Loose crates stand on a robot's flat plywood deck and must not slide off sideways. A low rail runs along each side. Datum: the deck's centre, on the board's top.

- Crates: three in a row. Up to 25 above the deck their feet reach no further than x = ±278. Higher up the crates widen to a rim at ±300, 236 above the deck.
- Board: 12 mm plywood, edge at x = ±355. Screws must not come through underneath.
- Corner pieces for 20 x 20 profile join side and end rails. They meet this part at y = ±577, each with one M5 thread-forming screw along the rail's axis, x = ±295.
- Load: 1.0 kN sideways, when a full deck of 150 kg skids in a turn.
- Rain and fruit juice. 120 a year.

The corner pieces are made for 20 x 20 slot profile, so I saw the rail from it: 6063-T6, 1,154 long, anodised. Its 4.2 core bore takes the corner screws with no further work.

At x = 295 the inner face stands at 285, about 7 mm outside the crates' feet. That is loose enough to set a crate down by eye. The rail is only 20 high, far below the wide rim, so nothing catches when a crate is lifted.

Seven M5 x 16 countersunk screws, 160 apart, come up through the board from beneath into M5 slot nuts in the rail's lower slot, so the rail needs no holes. Their heads are sunk 1 mm below the board's face, so nothing stands out underneath. Their tips end 5 above the deck, 1 short of the core, and no head stands up where a crate could rub on it. Shared by seven, the skid puts 1,000 / 7 = 143 N across each screw. It also tips the rail. The crates widen upward, so they push at its top, 19 above the deck, and it pivots on its outer foot, 9 from the screws. That pulls each screw with 143 x 19 / 9 = 302 N. An M5 head, 11.2 across with 7.9 mm of plywood (density 0.5) over it, pulls through at about 75 x 0.5² x 11.2 x 7.9 = 1,660 N, and should carry only a fifth of that, 330 N. With five screws the pull would be 200 x 19 / 9 = 420 N each, which is too much.

Five 3 x 25 wood screws, put down through the core, would be simpler, but they would have less than half the hold that the rail needs. A 3 mm wood screw tears out of 11 mm of plywood at about 108 x 0.5² x 3 x 11 = 890 N, and a fifth of that is 180 N, against the same 420 N.

I ask the board's designer for seven 5.5 holes along each side, at x = ±295 and y = 0, ±160, ±320 and ±480, countersunk from beneath to 13.2 across, in place of pilot holes for wood screws. There they miss the cross members under the board, so a key reaches every screw from below. The slot nuts go in before the corner pieces close the rail's ends.

The part in build123d (millimetres):

```python
"""Side rail. It lies along x here, which is the brief's y, with z up.
The origin is the middle of its length and section: 10 above the deck, at the brief's x = 295 or -295."""

from build123d import *

RAIL = 20
RAIL_Y = 587
RAIL_SLOT = 6
RAIL_LIP = 2
RAIL_POCKET = 11
RAIL_CORE = 8
RAIL_BORE = 4.2


def rail_outline():
    side, slot, lip, pocket, core = RAIL / 2, RAIL_SLOT / 2, RAIL / 2 - RAIL_LIP, RAIL_POCKET / 2, RAIL_CORE / 2
    half = [(side, side - 1), (side, slot), (lip, slot), (lip, pocket), (pocket + 1.2, pocket), (core, core - 1.2)]
    quarter = [*[(a, -b) for a, b in half], *half[::-1]]
    return [p for turn in (1, 1j, -1, -1j) for p in [((complex(*q) * turn).real, (complex(*q) * turn).imag) for q in quarter]]


SIDE_RAIL_L = 2 * RAIL_Y - RAIL
long = SIDE_RAIL_L

with BuildPart() as profile:
    with BuildSketch(Plane.YZ):
        Polygon(*rail_outline(), align=None)
        Circle(RAIL_BORE / 2, mode=Mode.SUBTRACT)
    extrude(amount=long / 2, both=True)  # no holes: M5 slot nuts in the lower slot take the screws that come up through the board

result = profile.part
```
